Where a robot's cables pass from the shoulder toward the arm, they must be held still on the shoulder, so that the joints on either side twist only their own free length.

- The bundle: fifteen lines of 3.5 to 4 mm, in three rows of five at 4 mm pitch, wrapped in 1 mm of silicone tape. It lies flat on the part and crosses it at right angles.
- It is closed by a nylon cable tie, 3.6 × 1.1 mm, which squeezes the tape by 0.2 mm.
- Fixing points: two M3 threads, 36 mm apart, on a flat face. Spacers 6 mm in diameter and 3 mm high keep the part off that face.
- The joints turn ±165° and ±110°.
- Greasy surroundings inside a closed housing.
- Yearly need: 300.

The job is to give a tie something to pull against without letting the bundle slide sideways. A flat strip does it: 2 mm DC01 sheet, laser cut, tumbled so no edge cuts a line, and zinc plated.

The strip is 44 × 10 mm, with two 3.4 mm holes for the screws. Two slots, each 2.5 × 5 mm, let the 3.6 × 1.1 mm tie through. Their inner edges are 21.1 mm apart, the width of the taped bundle once the tie has squeezed it. The tie therefore goes straight down at both sides and grips the outer lines as well as the middle ones.

It returns behind the strip, where the 3 mm spacers leave room for it. There are 2.5 mm of steel above and below each slot, and 3.2 mm between slot and screw hole. Corners are rounded to 3 mm.

CAD program (FreeCAD, mm):

```python
"""Harness bar."""

import FreeCAD as App
import Part
from FreeCAD import Vector

CLEAR = {3: 3.4}
BAR = (44, 10, 2)
BAR_HOLES = 36
TAPE, TAPE_SQUEEZE, TIE_SLOT = (10, 1), 0.2, (2.5, 5)  # sleeve of silicone tape round a bundle, and how far its tie is drawn into it
LAY = 4
PRESSED = 3.5 / 2  # a sleeve lies on the thinnest lines, and so presses the others

# The plates that carry ties have their origin between their two screws; the lines run toward -y.
length, width, thickness = BAR
bar = Part.makeBox(length, width, thickness, Vector(-length / 2, -width / 2, 0))
upright = [e for e in bar.Edges if e.BoundBox.ZLength > thickness / 2]
bar = bar.makeFillet(3, upright)

# Five lines to a row
r = PRESSED + TAPE[1] - TAPE_SQUEEZE
tie_x = 2 * LAY + r + TIE_SLOT[0] / 2

cuts = []
for s in (-1, 1):
    cuts.append(Part.makeCylinder(CLEAR[3] / 2, thickness + 2, Vector(s * BAR_HOLES / 2, 0, -1)))
    cuts.append(Part.makeBox(*TIE_SLOT, thickness + 2, Vector(s * tie_x - TIE_SLOT[0] / 2, -TIE_SLOT[1] / 2, -1)))

result = bar.cut(cuts)
Part.show(result)
```
